The rear rack of an all-terrain vehicle needs an outer rim. Two steel bearers, 30 mm wide and 20 mm high, lie lengthwise at x = ±215 and end on the rim at y = -342 and y = -40, measured from the rear axle. They carry a heavy arm straight down to the frame, so that load stays out of the rim. The arm's flat base plate, 500 mm wide, lies on the bearers from their rear ends at y = -342 and reaches forward to y = -28. Two lighter bars at x = ±350 run from y = -342 to y = 75. A grab rail stands on the rear side at x = ±255, where a person may lift with 500 N. The seat, 300 mm wide at most, begins at y = 5 on the midline, at the rack's height. Five are made a year, for outdoor use.

One closed run of tube can meet every bar end and leave no open ends to catch rain. I bend it from S355 tube of 20 × 1.5 mm, as high as the bearers, so that their faces lie level.

The front side can't be straight. On the midline it stays back at y = -30, which leaves 25 mm to the seat. Outside x = 255 it steps forward to y = 85 and picks up the longer bars beside the seat. The rim is 950 mm wide in all. Its eight bends share a 60 mm radius, and straight lengths remain between them for the bender to grip.

The two ends meet in the middle of the front side, with a 1 mm root gap for the weld. The base plate covers the top of the tube there, and its rear edge lies right at the bearers' rear ends, so this weld and those at both ends of the bearers are ground flush on top: a proud bead would hold the plate off the bearers. Lifting on the grab rail puts 250 N on each side, 40 mm outside a bearer: 10,000 / 375 = 27 MPa.

The model, in build123d:

```python
"""Rear hoop."""

import math
from build123d import *

RACK_TUBE, RACK_WALL, RACK_BEND = 20, 1.5, 60
REAR_HOOP = [(0, -30), (255, -30), (300, 85), (465, 85), (465, -352)]
CUT = Mode.SUBTRACT


def mirrored(half):
    """A run of corners, followed by its mirror image in x."""
    return [*half, *((-c[0], *c[1:]) for c in reversed(half))]


def bent_tube(points, d, wall, radius):
    with BuildLine() as path:
        corners, at = [Vector(p) for p in points], Vector(points[0])
        for a, b, c in zip(corners, corners[1:], corners[2:]):
            into, out = (b - a).normalized(), (c - b).normalized()
            back = radius * math.tan(math.radians(into.get_angle(out)) / 2)
            Line(at, b - into * back)
            at = b + out * back
            TangentArc(b - into * back, at, tangent=into)
        Line(at, corners[-1])
    with BuildSketch(Plane(corners[0], z_dir=corners[1] - corners[0])) as section:
        Circle(d / 2)
        if wall:
            Circle(d / 2 - wall, mode=CUT)
    sweep(section.sketch, path.wire())


def hoop_path(half):
    """Round a rack from the middle of one side; the ends leave a root gap for the weld."""
    return [(x, y, 0) for x, y in mirrored([(0.5, half[0][1]), *half[1:]])]


with BuildPart() as hoop:
    bent_tube(hoop_path(REAR_HOOP), RACK_TUBE, RACK_WALL, RACK_BEND)

result = hoop.part
```
